Design the hub of a small folding crank with which the user of an instant camera orders a print by turning an encoder. Taking heights from the encoder's seat, the encoder is 12 mm wide and 2.6 mm high, with a 4.5 mm bore, 4.1 mm across its flat; below it a 4.75 mm hole ends at −2.2 mm, open from behind. The arm is 5.8 mm wide and lies with its underside at 4.2 mm when folded; it turns on a 1 x 10 mm pin at height 5.4 mm, 7.6 mm from the axis, while its 3.2 mm knob, 7.9 mm out on the other side, reaches down to 1.4 mm. A rubber pad, 3 mm wide and 1 mm thick, 8 mm from the axis, must press 0.25 mm into the arm's heel to hold it. The well is 22.6 mm wide and 4.25 mm deep; 300,000 a year, finger force only.

Folded flat, the arm has to disappear into the hub, so a 6 mm wide channel with its floor at 4.2 mm runs right across. A 4.2 mm pocket takes the knob, which drops beside the encoder. The floor is 1.4 mm thick and clears the encoder by 0.2 mm.

The pad sits in a pocket 0.75 mm deep and so stands 0.25 mm proud under the heel. The floor is thickened there. The 1.1 mm pin hole enters from one side and ends blind 5 mm past the centre. Towards the pivot the crown runs on level, which keeps about 0.9 mm of plastic over the pin.

The flatted 4.4 mm stem passes through the encoder to −2.35 mm, where a flanged 1.4 x 4 mm screw holds it, with 0.15 mm between the flange and the hole's end. The hub is moulded in ABS and painted, with a slide for the pin hole. A flat on the skirt, 10.45 mm from the axis, keeps the gate's mark clear of the well.

The model, in CadQuery:

```python
"""Crank hub."""

import cadquery as cq

HALF = 69.35
DRAFT = 0.6
PLAY = 0.1
SMALL_PILOT = 1.1
DIAL_D = 22
CRANK_X = 65.1
STEM_D = 4.4
STEM_L = 2.35
FLAT = 0.4
ENCODER_D = 12
HUB_FLAT = 10.45  # from the axis to the flat that carries the hub's gate, inside the well
HUB_H, ARM_W, ARM_T, ARM_PIVOT, KNOB_AT, ARM_PIN_D, ARM_PIN_L = 7, 5.8, 2.9, 7.6, 7.9, 1, 10
ARM_BED = HUB_H + PLAY - ARM_T
ARM_HEEL = 1.2
ARM_PAD, ARM_PAD_AT, ARM_PAD_PRESS = (3, 1), 8, 0.25  # rubber under the arm's heel


def keyed_stem(top):
    """The flatted stem that passes through the encoder and its well's floor, still without the screw's pilot hole, which is cut last."""
    length = top + STEM_L
    flat = cq.Workplane("XY", origin=(0, STEM_D / 2 - FLAT, -STEM_L)).box(
        STEM_D, STEM_D, length, centered=(True, False, False)
    )
    return cq.Workplane("XY", origin=(0, 0, -STEM_L)).circle(STEM_D / 2).extrude(length).cut(flat)


r, bed = DIAL_D / 2, ARM_BED
rim, brow = (r, HALF - CRANK_X + 0.2), (r - 1.2, HUB_H - 0.75)
drop = HUB_H - brow[1]
crown_r = (brow[0] ** 2 + drop**2) / (2 * drop)

hub = (
    cq.Workplane("XZ")
    .moveTo(0, HUB_H)
    .radiusArc(brow, crown_r)
    .lineTo(*rim)
    .lineTo(r + 0.05, 0.2)
    .lineTo(r - 1.25, 0.2)
    .lineTo(r - 1.3, bed - 1.4)
    .lineTo(0, bed - 1.4)
    .close()
    .revolve(360, (0, 0, 0), (0, 1, 0))
)

# towards the pivot the crown runs on level, which leaves about 0.9 mm over the pin's hole
crown = (
    cq.Workplane("XZ", origin=(0, -1, 0))
    .moveTo(-brow[0], brow[1])
    .threePointArc((0, HUB_H), brow)
    .close()
    .extrude(r)
    .intersect(cq.Workplane(obj=cq.Solid.makeCone(brow[0], brow[0] - 0.6, 0.9, cq.Vector(0, 0, brow[1]))))
)
hub = hub.union(crown)

# the arm folds into this channel
hub = hub.cut(
    cq.Workplane("XY", origin=(0, 0, bed)).box(ARM_W + 0.2, DIAL_D + 1, HUB_H - bed, centered=(True, True, False))
)
hub = hub.cut(cq.Workplane("XY", origin=(0, KNOB_AT, bed)).circle(4.2 / 2).extrude(-3.2))

# floor under the pad
hub = hub.union(
    cq.Workplane("XY", origin=(0, 0.6 - r, bed - 2)).box(
        5, r - 0.6 - ENCODER_D / 2 - 0.3, 0.7, centered=(True, False, False)
    )
)

# the skirt keeps its wall behind the flat
hub = hub.union(
    cq.Workplane("XY", origin=(0, 1 - r, 0.2)).box(
        7, r + 0.2 - HUB_FLAT, bed - 1.3 - 0.2, centered=(True, False, False)
    )
)
hub = hub.cut(
    cq.Workplane("YX", origin=(0, -(HUB_FLAT + DIAL_D) / 2, HUB_H))
    .rect(DIAL_D - HUB_FLAT, DIAL_D)
    .extrude(HUB_H, taper=DRAFT)
)

hub = hub.cut(
    cq.Workplane("XY", origin=(0, -ARM_PAD_AT, bed))
    .circle((ARM_PAD[0] + 0.4) / 2)
    .extrude(-(ARM_PAD[1] - ARM_PAD_PRESS))
)
hub = hub.cut(
    cq.Workplane("YZ", origin=(-r, -ARM_PIVOT, bed + ARM_HEEL))
    .circle((ARM_PIN_D + PLAY) / 2)
    .extrude(r + ARM_PIN_L / 2)
)

hub = hub.union(keyed_stem(bed - 1))
hub = hub.cut(cq.Workplane("XY", origin=(0, 0, -STEM_L)).circle(SMALL_PILOT / 2).extrude(4.8))

result = hub
```
